A drone's two battery packs slide in side by side, toward +y. One moving part between them must catch both. Its datum is the centre of its pocket, at the level of the guide's top.

- The pocket is 28.6 mm in x, 18.6 mm in y and 10 mm deep. A 6.6 mm hole goes on through its 2 mm floor.
- The packs begin at x = 1.5 to each side. Up to x = 14 their undersides run about 0.7 mm above the datum.
- Each has a notch across it, with its front face at y = 2.3, its rear face at y = -13 and its roof at z = 3.4.
- A spring, 8.5 mm outside and 7 mm long when fitted, pushes up from the pocket floor with about 4 N.
- A knob is screwed on from below, and pulls the part down 3 mm.
- Packs going in must push it down unaided.
- Each pack pulls back with up to 26 N. Build 150 a year.

One block with two teeth catches both packs, and a single pull frees them. At 150 a year it is sintered in PA12, which slides well and needs no mould.

The block is 28 × 18 × 7 mm, with 0.3 mm of play all round in its pocket.

The teeth are 10 mm wide and stand 2.8 mm high, so they reach about 2 mm into the packs. Pulled down 3 mm, they lie below the datum and let go. Their front faces are upright and hold 26 N on 10 × 2 mm, about 1.3 MPa. Their backs slope at about 25°, so an entering pack pushes them down.

A 9.4 mm bore underneath takes the spring. A 6 mm stem stands inside it and passes the floor; its 1.7 mm hole takes a 2.2 mm tapping screw for the knob.

The part in CadQuery (millimetres):

```python
"""Latch. One sprung bolt catches both packs; their fronts push it down by its ramps"""

import cadquery as cq

KEEL_H = 12
LATCH_SIZE = (28, 18, 7)
LATCH_BITE = 2.3


def boss(d, z0, z1):
    return cq.Workplane("XY", origin=(0, 0, z0)).circle(d / 2).extrude(z1 - z0)


width, length, height = LATCH_SIZE
latch = cq.Workplane("XY").rect(width, length).extrude(-height)
for side in (1, -1):
    ramp = (
        cq.Workplane("YZ")
        .workplane(offset=side * 9)
        .polyline([(-5.5, 0), (2, 0), (2, LATCH_BITE + 0.5), (0.5, LATCH_BITE + 0.5)])
        .close()
        .extrude(5, both=True)
    )
    latch = latch.union(ramp)
latch = (
    latch.cut(boss(9.4, -height, -3))
    .union(boss(6, -KEEL_H, -3))
    .cut(boss(1.7, -KEEL_H, -KEEL_H + 7))
)

result = latch
```
